At the end of each arm of a spraying drone, one part joins the motor unit, a spray bar and a lamp to the arm. The datum is the point where the rotor's axis crosses the arm's; x runs outward.

- Arm: carbon tube, 40 mm outside and 37 mm inside, ending at x = 28, with a level 4 mm cross hole at x = 0 to set the rotor upright.
- Above: the motor unit, 52 mm wide, on four M4 screws at x ±26, y ±20.5, driven from below.
- Leads rise through an 18 mm hole at x = 37.5.
- Below: a 44 mm flange centred at x = -6, on two M4 screws at 15 mm along and 6.5 mm across from its centre, diagonally.
- Outer end, at x = 50: a lamp on two M3 screws, y ±6.5, 29 mm below the axis.
- Load: 240 N of lift and 11 N m of motor torque.
- The tube must not be crushed, and the part must come off for repair.
- 1,200 a year.

A carbon tube wants an even grip, so the part is a slit band. It holds 78 mm of tube, 61 mm of it all round and the rest, at the windows, only from above and below, with three M4 pinch screws through a lug below. The rotor's axis falls inside that grip, 11 mm from its middle, so thrust tips the band with only 240 x 0.011 = 2.6 N m.

The slit doesn't guard the tube from crushing: once the band grips, it still has 1.2 mm to close. So the pinch screws get 1 N m each, not the 3 N m that an M4 bears. That is 1 / (0.2 x 0.004) = 1,250 N a screw. Levered about the band's top, the three press the tube with 3 x 1,250 x 51 / (22 x 40 x 61) = 3.6 MPa, or 3.6 x 20 / 1.5 = 48 MPa round its wall, where even fibres laid all lengthwise bear over 100.

Band, saddle and lug share one section, which makes a 6061-T6 extrusion the natural start. The saddle on top is 5 mm thick and 52 mm wide, like the motor unit. Its screws sit just above the band's flanks, which would block a key, so 10 mm windows are milled there. The tube itself stands 1 mm in a straight key's way, so these screws are tightened before the clamp goes on the arm, and undone after it comes off.

The lug also takes the threads for spray bar and lamp. One M4 screw in each flank enters the tube's cross hole and sets the rotor upright. The bore is 40.1 mm with a chamfered mouth, so the tube slides in without fraying.

CAD program (CadQuery, mm):

```python
"""Motor clamp. A slit band with a saddle; the windows in its flanks let a key reach the motor screws while the tube is out. A screw in each flank enters the tube and sets the rotor upright."""

import cadquery as cq

SIDES = (1, -1)
CORNERS = [(1, -1), (1, 1), (-1, 1), (-1, -1)]  # signs of x and y
PITCH = {3: 0.5, 4: 0.7, 5: 0.8, 6: 1.0, 12: 1.5, 18: 1.5, 20: 1.5}  # fine from M12 on
TUBE_D = 40
CLAMP_PLAY, LEAD_IN = 0.1, 1  # the bore's play on the tube, and the chamfer at its mouth
CLAMP_HALF, CLAMP_R, CLAMP_SLIT, SADDLE = 50, 23, 1.5, (19, 24)
CLAMP_LUG_W, CLAMP_LUG_Z, CLAMP_LUG_END, PINCH_Z = 24, -36, -42, -29
POST_X, POST_SCREW, PINCH_SCREWS = -6, (15, 6.5), (-36, -6, 24)
WINDOW_W, WINDOW_Y, LEAD_X, LEAD_D = 10, 15, 37.5, 18
MOTOR_SCREWS = [(sx * 26, sy * 20.5) for sx, sy in CORNERS]
HOUSING_W = 52
LAMP_SCREW_Y = 6.5


def block(x0, x1, y0, y1, z0, z1):
    return cq.Workplane("XY").box(x1 - x0, y1 - y0, z1 - z0, centered=False).translate((x0, y0, z0))


def turned(profile, plane):
    """Revolves (radius, height) points about the plane's normal."""
    side = cq.Plane(plane.origin, plane.xDir, -plane.yDir)
    return cq.Workplane(side).polyline(profile).close().revolve(360, (0, 0, 0), (0, 1, 0))


def tapped(at, along, d, depth, tap):  # tap: length of thread, d being its major size
    core = (d - PITCH[d]) / 2
    profile = [(0, 0), (d / 2, 0), (d / 2, tap), (core, tap), (core, depth), (0, depth + 0.6 * core)]
    return turned(profile, cq.Plane(at, normal=along))


def lead_in(at, along, d):
    """A chamfer at the mouth of a slit bore for a tube of diameter d."""
    r = (d + CLAMP_PLAY) / 2
    return turned([(0, 0), (r + LEAD_IN, 0), (r - LEAD_IN, 2 * LEAD_IN), (0, 2 * LEAD_IN)], cq.Plane(at, normal=along))


PINCH_HALF = (CLAMP_LUG_W - CLAMP_SLIT) / 2
POST_SCREWS = [(POST_X + s * POST_SCREW[0], s * POST_SCREW[1]) for s in SIDES]

# Band, saddle and lug
end = cq.Workplane("YZ", origin=(-CLAMP_HALF, 0, 0))
web = block(-CLAMP_HALF, CLAMP_HALF, -16, 16, 10, SADDLE[0])
plate = block(-CLAMP_HALF, CLAMP_HALF, -HOUSING_W / 2, HOUSING_W / 2, *SADDLE).edges("|X").fillet(0.5)
lug = block(-CLAMP_HALF, CLAMP_HALF, -CLAMP_LUG_W / 2, CLAMP_LUG_W / 2, CLAMP_LUG_Z, -10).edges("|X").fillet(1.5)
part = (
    end.circle(CLAMP_R).extrude(2 * CLAMP_HALF)
    .union(web)
    .union(plate)
    .union(lug)
    .cut(end.circle((TUBE_D + CLAMP_PLAY) / 2).extrude(2 * CLAMP_HALF))
    .cut(block(-CLAMP_HALF, CLAMP_HALF, -CLAMP_SLIT / 2, CLAMP_SLIT / 2, CLAMP_LUG_Z, 0))
)

# Windows below the motor screws
window = block(-WINDOW_W / 2, WINDOW_W / 2, -6, 6, -30, SADDLE[0]).edges("|Y and >Z").fillet(3.2)
for x in sorted({x for x, y in MOTOR_SCREWS}):
    for side in SIDES:
        part = part.cut(window.translate((x, side * (WINDOW_Y + 6), 0)))

# The lug stops short of the band's end
trim = block(-60, CLAMP_LUG_END, -CLAMP_LUG_W, CLAMP_LUG_W, -46, -CLAMP_R - 0.5)
part = part.cut(trim.edges("|Y and >X and >Z").fillet(4.5))
part = part.cut(lead_in((-CLAMP_HALF, 0, 0), (1, 0, 0), TUBE_D))

# Clock screws
for s in SIDES:
    part = part.cut(cq.Workplane("XZ", origin=(0, s * CLAMP_R, 0)).circle(4 / 2).extrude(s * 3.5))

# Motor screws and leads
top = cq.Workplane("XY", origin=(0, 0, SADDLE[1]))
part = part.cut(top.pushPoints(MOTOR_SCREWS).circle(4.5 / 2).extrude(SADDLE[0] - SADDLE[1]))
part = part.cut(top.center(LEAD_X, 0).circle(LEAD_D / 2).extrude(-8))

# Pinch screws: clearance on one side of the slit, thread on the other
pinch_points = [(x, PINCH_Z) for x in PINCH_SCREWS]
for s, d in zip(SIDES, (4.5, 4)):
    flank = cq.Workplane("XZ", origin=(0, s * CLAMP_LUG_W / 2, 0))
    part = part.cut(flank.pushPoints(pinch_points).circle(d / 2).extrude(s * PINCH_HALF))

# Post and lamp screws
for x, y in POST_SCREWS:
    part = part.cut(tapped((x, y, CLAMP_LUG_Z), (0, 0, 1), 4, 14, 11.5))
for s in SIDES:
    part = part.cut(tapped((CLAMP_HALF, s * LAMP_SCREW_Y, PINCH_Z), (-1, 0, 0), 3, 11, 9))

result = part
```
